A gripper of 5 N, with a load of 70 N, hangs from a disc on the robot's flange by this part. The disc is 62.94 mm across and 10 mm thick, and its top must stay clear of the part. Its rim has three 90-degree dimples, 4.6 mm wide, 4.3 mm above its underside, at 6, 126 and 246 degrees. A 4 mm pin stands 4 mm down from it, at 16 mm radius and -54 degrees, and must allow one position only. The disc's top edge has a mark at 90 degrees. Below is the gripper's flat block. From the common axis, it has M3 threads at (-24, ±12), (24, -12) and (24, 3) mm, and 3 mm dowels, 5.5 mm tall, at (-24, 0) and (24, -4.5). Between x -18 and 20, y ±20, electronics and leads rise 5 mm above the block, but none lie under the pin. The gripper is taken off and refitted with a hex key; 1,500 a year.

The disc needs a true round seat, so the part is turned from 6061 bar, then milled and cross-drilled. The bore is 63 mm, with 0.06 mm of play, and 9.5 mm deep, so the disc stands 0.5 mm proud.

Three M5 cone-point screws enter the dimples. Their axes are 4.0 mm above the floor, 0.3 mm below the dimples', so the cones bear low and draw the collar up against the disc. Each carries 25 N. With 75 mm outside, the wall is 6 mm, and 5.6 mm at the small flats where the screws enter.

The floor is 7.5 mm thick. A recess of 40.4 x 43 mm, 5.5 mm deep, clears the electronics and leaves 2 mm of floor above it. The M3 screws and dowels lie outside it, in the full floor, with the heads sunk below the disc.

One 4.2 mm hole takes the pin. A mark on the rim shows where it drops in.

CAD program (CadQuery, mm):

```python
"""Collar."""

from math import cos, radians, sin
import cadquery as cq

COLLAR_SCREWS = [(-24, -12), (-24, 12), (24, -12), (24, 3)]
DOWELS = [(-24, 0), (24, -4.5)]
DOWEL_D = 3
DOWEL_PLAY = 0.03
LEAD_IN = 0.4
COLLAR_D, COLLAR_H, COLLAR_FLOOR, COLLAR_EDGE_R, COLLAR_CHAMFER = 75, 17, 7.5, 2, 0.6
COLLAR_BORE, COLLAR_FLAT = 63, 37.1
COLLAR_SEAT, COLLAR_CBORE = 3, 6
ROOF_L, ROOF_W, ROOF_R, ROOF_H = 40.4, 43, 3.5, 5.5
SET_SCREWS = 3
SET_ANGLE = 6
SET_Z = 11.5
CLOCK_R, CLOCK_ANGLE = 16, -54  # no other hole of the collar lies on the key's circle
CLOCK_BORE = 4.2
INDEX_ANGLE, INDEX_D = 90, 3.5  # marks that stand in line when the key is over its hole
M3_CLEAR = 3.4


def polar(radius, angle):
    return radius * cos(radians(angle)), radius * sin(radians(angle))


CLOCK_HOLE = polar(CLOCK_R, CLOCK_ANGLE)
COLLAR_INDEX = polar((COLLAR_D + COLLAR_BORE) / 4, INDEX_ANGLE)

collar = (
    cq.Workplane("XY")
    .circle(COLLAR_D / 2)
    .extrude(COLLAR_H)
    .faces("<Z")
    .edges()
    .fillet(COLLAR_EDGE_R)
    .faces(">Z")
    .workplane()
    .hole(COLLAR_BORE, COLLAR_H - COLLAR_FLOOR)
    .faces(">Z")
    .edges()
    .chamfer(COLLAR_CHAMFER)
)

set_start = COLLAR_BORE / 2 - 1
set_screw = (
    cq.Workplane("YZ", origin=(set_start, 0, SET_Z))
    .circle(2.5)
    .extrude(COLLAR_FLAT - set_start)
)
flat = (
    cq.Workplane("XY")
    .box(5, 20, COLLAR_H, centered=(False, True, False))
    .translate((COLLAR_FLAT, 0, 0))
    .union(set_screw)
)
for i in range(SET_SCREWS):
    collar = collar.cut(flat.rotate((0, 0, 0), (0, 0, 1), SET_ANGLE + i * 360 / SET_SCREWS))

# Room for the board and leads, and the screws and dowels of the block
roof = (
    cq.Workplane("XY")
    .box(ROOF_L, ROOF_W, ROOF_H, centered=(True, True, False))
    .edges("|Z")
    .fillet(ROOF_R)
)
floor = cq.Workplane("XY", origin=(0, 0, COLLAR_FLOOR))
collar = (
    collar.cut(roof)
    .copyWorkplane(floor)
    .pushPoints(COLLAR_SCREWS)
    .cboreHole(M3_CLEAR, COLLAR_CBORE, COLLAR_FLOOR - COLLAR_SEAT, COLLAR_FLOOR)
    .copyWorkplane(floor)
    .pushPoints(DOWELS)
    .hole(DOWEL_D + DOWEL_PLAY, COLLAR_FLOOR)
    # The hole for the disc's key, and the index mark
    .copyWorkplane(floor)
    .pushPoints([CLOCK_HOLE])
    .cskHole(CLOCK_BORE, CLOCK_BORE + 2 * LEAD_IN, 90, COLLAR_FLOOR - ROOF_H)
    .cut(
        cq.Workplane(
            obj=cq.Solid.makeCone(
                0, INDEX_D / 2, INDEX_D / 2, cq.Vector(*COLLAR_INDEX, COLLAR_H - INDEX_D / 2)
            )
        )
    )
)
for x, y in DOWELS:
    lead_in = cq.Solid.makeCone(DOWEL_D / 2 + 0.3, DOWEL_D / 2, 0.3, cq.Vector(x, y, 0))
    collar = collar.cut(cq.Workplane(obj=lead_in))

result = collar
```
